A leg's belt chamber has an opening through which belts are changed, and this part closes it against dust and fingers. Measured up from the chamber's lower rim, the barrel is Ø123.6 to a shoulder of Ø125 at 90 mm, the opening is 96 mm wide and runs from 34 mm up past that shoulder, where another cover takes over, and an M5 thread for a cable connector's clip lies at 37 mm, 132° round from the opening's middle; bolt heads below the rim reach out to Ø123, and with the machine parked the leg's lower joint leaves some 80 mm free below the rim. It carries no leg load, must clear the opening with the leg in place, and 180 are needed a year.

Nothing loads this cover, so it can be a plain length of drawn aluminium tube, sawn, drilled in a jig and painted outside.

A full tube needs no hinge or frame and closes the opening wherever it is turned. The bore is 124 mm: 0.4 mm over the barrel and 1 mm over the bolt heads, so it slides downward, and 56 of the 80 mm free below the rim are enough to bare the opening up to the shoulder. The wall is 1.5 mm, which brings the outside to Ø127. The bore is narrower than the Ø125 shoulder, so the sleeve's end stops there.

It is 90 mm long, from the rim to the shoulder. One 5.5 mm hole, 37 mm from the lower end, lines up with the M5 thread, so the connector's own screw also holds the sleeve. A technician removes that one screw to free the sleeve.

The model, in build123d:

```python
"""Chamber sleeve. z runs up the leg from its lower pin: the chamber's lower rim is at z = 85, and the opening's middle faces +Y."""

import math
from build123d import *

HIGH = (Align.CENTER, Align.CENTER, Align.MAX)
CLEAR = {5: 5.5, 6: 6.6, 8: 9, 10: 11, 16: 18}  # ISO 273 medium up to M10; M16 has 0.5 more


def sin(angle):
    return math.sin(math.radians(angle))


def cos(angle):
    return math.cos(math.radians(angle))


FOOT_FACE = 85
CASE_Z = 175
TUBE_D = 125
SLEEVE_D, SLEEVE_T = 127, 1.5
JUNCTION_AT = (318, 122, SLEEVE_D / 2)


def section(points):
    with BuildSketch(Plane.XZ) as half:
        Polygon(*points, align=None)
    return half.sketch


def ring(d, other_d, z0, z1):
    return section([(d / 2, z0), (other_d / 2, z0), (other_d / 2, z1), (d / 2, z1)])


def radial(angle, z, r=TUBE_D / 2):
    """A place on a round wall: z points out of it, y along the leg."""
    return Plane((r * cos(angle), r * sin(angle), z), (-sin(angle), cos(angle), 0), (cos(angle), sin(angle), 0)).location


def holes(places, d, depth):
    with Locations(*places):
        Cylinder(d / 2, depth, align=HIGH, mode=Mode.SUBTRACT)


with BuildPart() as sleeve:
    revolve(ring(SLEEVE_D - 2 * SLEEVE_T, SLEEVE_D, FOOT_FACE, CASE_Z), Axis.Z)
    holes([radial(*JUNCTION_AT)], CLEAR[5], 2 * SLEEVE_T)

result = sleeve.part
```
